Please design the fixing points of a round wire fan guard. Six M6 bolts hold it to a flat rim, on a 319 mm radius from the fan's axis, each under a washer 17 mm across. The rim ends at a radius of 330 mm.

The guard is a spiral of 3 mm wire at 13 mm pitch, whose outermost turn lies 294 to 297 mm from the axis. It rests on 4 mm radial wires that lie on the rim's plane and end at 300 mm, and one of them points straight at each bolt. Your part lies in the same 4 mm layer. Each fixing carries about 8 N of air drag plus its share of a 2 kg guard, with engine vibration, outdoors. 900 a year.

The part has to go round a bolt, straddle a 4 mm wire and share its layer. A hairpin of the same 4 mm wire does all three.

Its legs are 11 mm apart between centres, which leaves a 7 mm gap: half a millimetre each side of the bolt and 1.5 mm each side of the radial wire. Over the wires it is 15 mm wide, so the 17 mm washer covers both. The bend ends at a radius of 326.5 mm, still on the rim.

The legs run in to 258 mm, crossing at least three turns of the spiral, so each hairpin has six or more welds. Along a leg, from the last turn to the washer's round edge is at most 19 mm, and 8 N there gives some 12 MPa. S235 wire bends to this shape in one stroke.

The part in FreeCAD (millimetres):

```python
"""Guard loop."""

import FreeCAD as App
import Part
from FreeCAD import Vector

SPOKE_D = 4
GUARD_BOLT_R = 319
LOOP_R = 258
LOOP_W = 11


def make_guard_loop():
    """Along x from the fan's axis, round a guard bolt; z = 0 is the wire's middle, 2 mm off the rim."""
    y = LOOP_W / 2
    r = SPOKE_D / 2
    length = GUARD_BOLT_R - LOOP_R
    legs = [Part.makeCylinder(r, length, Vector(LOOP_R, side, 0), Vector(1, 0, 0)) for side in (-y, y)]
    profile = Part.Face(Part.Wire(Part.makeCircle(r, Vector(GUARD_BOLT_R, -y, 0), Vector(1, 0, 0))))
    bend = profile.revolve(Vector(GUARD_BOLT_R, 0, 0), Vector(0, 0, 1), 180)
    return bend.multiFuse(legs).removeSplitter()


result = make_guard_loop()
Part.show(result)
```
